An air cylinder's piston rod, with a male M10x1.25 end, pulls and pushes a gripping arm with up to 0.73 kN through this part. It turns on a slightly crowned 22 mm spigot (21.96 mm over a straight land 4 mm long in the middle) inside a fork 13.7 mm wide, whose prongs end in a 16 mm radius about the spigot, and the rod's thread ends 13.5 mm from the spigot's axis. The structure flexes, so the part must be able to lean by about 1 degree without bending the rod; the rod's length is set at assembly, and 30 are needed a year.

A standard spherical rod end for a 22 mm spigot would be too wide for a 13.7 mm fork. This one is milled from C45 flat bar to 13 mm, which leaves 0.35 mm on each side. Over a radius of 16 mm, that play lets it lean by 1.25 degrees in the fork.

The eye has the same 16 mm radius as the fork and a 25 mm bore for a wrapped bronze bush. A 3.5 mm wall remains. At 0.73 kN its two sides see 8 MPa.

With a bore of 22.00 mm the bush has only 0.04 mm of play on the spigot's 4 mm land. It jams there at 0.6 degrees, short of the 1 degree needed, and any further lean bends the rod. So the bush must be reamed to 22.05 mm once it is pressed in. The play is then 0.09 mm, which allows 1.3 degrees, and the rod carries only push and pull.

The shank is 18 mm wide and ends 25 mm from the eye's centre. It is tapped right through into the bore, so the rod can be screwed in to the length wanted and locked with a jam nut. A jig keeps the thread square to the bore. Zinc protects it, with the bore and thread masked.

CAD program (OpenSCAD, mm):

```openscad
// Grip rod end. Screws on the piston rod, and turns and rocks on the pin's spigot inside the arm's fork.

$fn = 96;

LEAD = 0.5;  // lead-in chamfer
ARM_W = 32;
EYE_T = 13;  // the grip's rod end
EYE_SHANK = [25, 18];
EYE_BUSH_D = 25;
ROD_THREAD = 10;
eps = 0.01;

module eye_outline() {
    // fillets where the shank meets the eye
    offset(r = -5) offset(delta = 5) {
        circle(d = ARM_W);
        translate([-EYE_SHANK[0], -EYE_SHANK[1] / 2])
            offset(r = 1) offset(delta = -1)
                square(EYE_SHANK);
    }
}

module bush_hole() {
    cylinder(d = EYE_BUSH_D, h = EYE_T + 2 * eps, center = true);
    for (side = [0, 1])
        mirror([0, 0, side])
            translate([0, 0, EYE_T / 2 - LEAD])
                cylinder(r1 = EYE_BUSH_D / 2, r2 = EYE_BUSH_D / 2 + LEAD + eps, h = LEAD + eps);
}

module rod_hole() {
    translate([-EYE_SHANK[0] - eps, 0, 0])
        rotate([0, 90, 0])
            cylinder(d = ROD_THREAD, h = EYE_SHANK[0] + eps);
}

difference() {
    linear_extrude(EYE_T, center = true) eye_outline();
    bush_hole();
    rod_hole();
}
```
